- Front and top of the battery bay on a mobile robot.
- Datum: deck top, centre line, and the face of the frame behind.
- Side walls, welded on: inner faces 726 apart, front edge at 324, top at 486, corner radius 25.
- Deck threads: M5 at ±120 and ±300, 308 forward.
- Battery, 560 × 216 × 270, comes out forward through a door opening 644 wide, from 48 to 441 up. The door weighs 5 kg, on two hinges at the right.
- A lift sinks through the top: keep free from 114 left to 190 right, back from 103 forward.
- A bolted cover, 424 wide, lies from 107 to 287 forward and laps the hole's edge by 22, on eight M4 screws.
- A sensor lead enters the front in a 7 mm sleeve, 315 left and 11 up.
- Dust, splashes. 200 a year.

Front and top are one sheet, so no seam runs along the edge where water lands. The sheet is 2 mm DC01, laser-cut and bent, 726 wide to fit between the side walls. The upper bend has the walls' 25 mm radius. At the bottom a 26 mm flange turns back onto the deck and takes the four M5 screws.

The door opening leaves 41 mm of sheet on each side, enough for the hinge leaves. Above it, 20 mm stays flat before the bend. The frame is slender there, but the welded side walls hold it, and the door's 5 kg is the main steady load.

The hole in the top is open to the rear, so the box can be slid on round the lift. To the left it widens to 190 only further forward.

Twelve holes take pressed-in M4 nuts for hinges and cover, because 2 mm of sheet holds too little thread. At 200 a year a pressing tool would not pay.

CAD program (CadQuery, mm):

```python
"""Front box.

x points to the robot's right, y forward, z up from the floor. The brief's datum lies at x = 0, y = 48 (the frame's face) and z = 344 (the deck's top).
"""

import cadquery as cq

CLEAR = {2.5: 2.9, 3: 3.4, 4: 4.5, 5: 5.5, 6: 6.6, 8: 9, 10: 11}
CLINCH_HOLE = {3: 4.2, 4: 5.4}
HALF_W = 365
HALF_L = 372
WAIST = 830
EDGE_LEAD_HOLE, EDGE_LEAD_RISE, EDGE_LEADS = 7, 11, {"side": 290, "rear": 40, "front": -315}  # where each safety edge's lead goes in, along its sill or wall
DECK_Z = 303
DECK_STEP = 41
FRONT_DECK_Z = DECK_Z + DECK_STEP
SKIN = 2
FRAME_FRONT = 48
CABINET_X = -114
FRONT_BOX_R, FRONT_DOOR_X, FRONT_DOOR_Z = 25, 322, (392, 785)
WELL_X, WELL_Y, WELL_LAP = 212, (155, 335), 22  # the dark cover on the front box's top, and how far it laps the opening
DOOR_GAP = 3
BUTT_HINGE_Z = (65, 336)

FRONT_BOX_FEET = [(x, HALF_L - 16) for x in (-300, -120, 120, 300)]
BUTT_NUTS = [(FRONT_DOOR_X - DOOR_GAP / 2 + 15, FRONT_DOOR_Z[0] + z + dz) for z in BUTT_HINGE_Z for dz in (-15, 15)]
WELL_SCREWS = [(side * (WELL_X - 10), y) for side in (-1, 1) for y in (WELL_Y[0] + 15, sum(WELL_Y) / 2, WELL_Y[1] - 10)] + [(x, WELL_Y[1] - 10) for x in (-67, 67)]

half, well, rear, front = HALF_W - SKIN, WELL_X - WELL_LAP, WELL_Y[0] + WELL_LAP, WELL_Y[1] - WELL_LAP
flange_end = HALF_L - 26
fold = 2 * SKIN

# the bent sheet: bottom flange, front wall and top
box = (
    cq.Workplane("YZ", origin=(-half, 0, 0))
    .moveTo(flange_end, FRONT_DECK_Z)
    .lineTo(HALF_L - fold, FRONT_DECK_Z)
    .tangentArcPoint((HALF_L, FRONT_DECK_Z + fold), relative=False)
    .lineTo(HALF_L, WAIST - FRONT_BOX_R)
    .tangentArcPoint((HALF_L - FRONT_BOX_R, WAIST), relative=False)
    .lineTo(FRAME_FRONT, WAIST)
    .lineTo(FRAME_FRONT, WAIST - SKIN)
    .lineTo(HALF_L - FRONT_BOX_R, WAIST - SKIN)
    .tangentArcPoint((HALF_L - SKIN, WAIST - FRONT_BOX_R), relative=False)
    .lineTo(HALF_L - SKIN, FRONT_DECK_Z + fold)
    .tangentArcPoint((HALF_L - fold, FRONT_DECK_Z + SKIN), relative=False)
    .lineTo(flange_end, FRONT_DECK_Z + SKIN)
    .close()
    .extrude(2 * half)
)

# the well's opening in the top
opening = (
    cq.Workplane("XY", origin=(0, 0, WAIST - SKIN))
    .polyline([(CABINET_X, 0), (well, 0), (well, front), (-well, front), (-well, rear), (CABINET_X, rear)])
    .close()
    .extrude(SKIN)
    .edges("|Z")
    .edges("not <Y")
    .fillet(8)
)
box = box.cut(opening)

# the front door's opening
front_face = cq.Workplane("XZ", origin=(0, HALF_L, 0))
doorway = (
    front_face.center(0, sum(FRONT_DOOR_Z) / 2)
    .rect(2 * FRONT_DOOR_X, FRONT_DOOR_Z[1] - FRONT_DOOR_Z[0])
    .extrude(SKIN)
    .edges("|Y")
    .fillet(1)
)
box = box.cut(doorway)

# holes for the feet, the hinges' nuts, the well's screws and the safety edge's lead
feet = cq.Workplane("XY", origin=(0, 0, FRONT_DECK_Z)).pushPoints(FRONT_BOX_FEET).circle(CLEAR[5] / 2).extrude(SKIN)
nuts = front_face.pushPoints(BUTT_NUTS).circle(CLINCH_HOLE[4] / 2).extrude(SKIN)
screws = cq.Workplane("XY", origin=(0, 0, WAIST - SKIN)).pushPoints(WELL_SCREWS).circle(CLINCH_HOLE[4] / 2).extrude(SKIN)
inlet = front_face.pushPoints([(EDGE_LEADS["front"], FRONT_DECK_Z + EDGE_LEAD_RISE)]).circle(EDGE_LEAD_HOLE / 2).extrude(SKIN)
box = box.cut(feet).cut(nuts).cut(screws).cut(inlet)

result = box
```
